The lower run of a drag chain lies beside a slide's base and needs a floor and side guidance. Two identical pieces, end to end, cover 1,500 mm. x is measured from the base's side wall, y from each piece's near end.

- Chain: 50 wide, 25 high, centred on x = 45.5
- Chain's fixed end, on the first piece only: M4 screws at x 31.5, y 16 and x 45.5, y 23
- Supports below: M3 threads at x = 16, at y = 199, 221, 529 and 551
- Screw heads on the base's wall stand out to x = 5.2
- Free height below the floor: 5
- Nothing may reach beyond x = 80

The chain slides and rolls here at up to 800 mm/s, in dry, dusty halls. 600 pieces a year.

I fold a U from 1.5 mm DC01 and powder coat it. Two walls 26 high make the thin sheet stiff between its supports, and the outer one keeps the chain from straying outward.

The tray runs from x = 7 to 73, so it clears the screw heads on the base by 1.8. Inside, the chain has 1 mm to the outer wall and 12 to the inner one. That uneven gap is for the tray's own screws: an M3 button head at x = 16 ends at 18.9, and the chain starts at 20.5. But the inner wall is too far off to hold it there: on its own, it lets a chain that wanders 1.6 toward the base run over a head. So it carries three strips of POM, 11 thick and 15 high, 3 above the floor. They leave the chain 1 mm on this side too, and stop it 0.6 before the heads. They run from y = 1 to 189, 231 to 519 and 561 to 749. That is 10 short of the tray's screws, so that a key still reaches these, and the chain bridges the gaps. The strips' edges toward the chain are bevelled by 2, to lead it in.

Two M3 x 10 button heads hold each strip, put through the wall from behind before the tray is mounted. They take 1.65 of the 7 mm between wall and base, and sit at least 54 along from the heads on the base. They are only 100 apart, so a strip that grows in the heat doesn't bow toward the chain.

The fixed end bolts into clinch nuts pressed in from below, in 5.4 mm holes. With the screws' ends they need only 2.7 mm of the 5 under the floor, and the fitter works from above. Both pieces have these holes, though only the first uses them, so there is a single part to cut and store. The upper wall corners are rounded by 5.

CAD program (OpenSCAD, mm):

```openscad
/*
Chain tray. x = 0 is the outside of its inner wall, 7 from the base's side wall; z = 0 is the floor's underside.

TRAY_X and CHAIN_X count from the base's middle, 65 inside its side wall; TRAY_Y and FIXED_PIN_Y from the base's near end.
*/

$fn = 96;
eps = 0.01;

SIDES = [-1, 1];
CLEARANCE = 3.4;  // M3, ISO 273, medium
SHEET_T = 1.5;
TRAY_X = 72;
TRAY_Y = 96;
TRAY_W = 66;
TRAY_H = 26;
TRAY_CORNER = 5;
TRAY_L = 750;
TRAY_SCREW_X = 9;
GUIDE_SCREWS = [for (y = [95, 375, 655], s = SIDES) [y + s * 50, 12]];  // y and z; two M3 for each plastic strip on the inner wall
ARM_PITCH = 22;
ARM_END = 210;
ARM_HOLES = [for (s = SIDES) s * ARM_PITCH / 2];
CHAIN_X = 110.5;
FIXED_PIN_Y = 136;
FIXED_SCREWS = [[-14, -24], [0, -17]];
CLINCH_HOLE = 5.4;

TRAY_HOLES = [for (y = [ARM_END, TRAY_L - ARM_END], dy = ARM_HOLES) [TRAY_SCREW_X, y + dy]];
TRAY_NUTS = [for (p = FIXED_SCREWS) [CHAIN_X - TRAY_X + p[0], FIXED_PIN_Y - TRAY_Y + p[1]]];

// A rectangle from the origin, with its two lower corners rounded.
module round_bottomed(w, h, r) {
    hull() {
        for (x = [r, w - r])
            translate([x, r]) circle(r);
        translate([0, r]) square([w, h - r]);
    }
}

// Sheet bent up at both sides of the floor, open at the top.
module folded_section(w, h, thickness) {
    difference() {
        round_bottomed(w, h, 2 * thickness);
        translate([thickness, thickness])
            round_bottomed(w - 2 * thickness, h, thickness);
    }
}

// The tray from the side: y and z, with the walls' upper corners rounded.
module side_outline() {
    translate([TRAY_L, TRAY_H]) rotate(180)
        round_bottomed(TRAY_L, TRAY_H + eps, TRAY_CORNER);
}

module floor_holes(points, d) {
    for (p = points)
        translate([p[0], p[1], -eps])
            cylinder(d = d, h = SHEET_T + 2 * eps);
}

module tray() {
    difference() {
        intersection() {
            translate([0, TRAY_L + eps, 0]) rotate([90, 0, 0])
                linear_extrude(TRAY_L + 2 * eps)
                    folded_section(TRAY_W, TRAY_H + eps, SHEET_T);
            translate([-eps, 0, 0]) rotate([90, 0, 90])
                linear_extrude(TRAY_W + 2 * eps)
                    side_outline();
        }
        floor_holes(TRAY_HOLES, CLEARANCE);
        floor_holes(TRAY_NUTS, CLINCH_HOLE);
        // through the inner wall only
        for (p = GUIDE_SCREWS)
            translate([-eps, p[0], p[1]]) rotate([0, 90, 0])
                cylinder(d = CLEARANCE, h = SHEET_T + 2 * eps);
    }
}

tray();
```
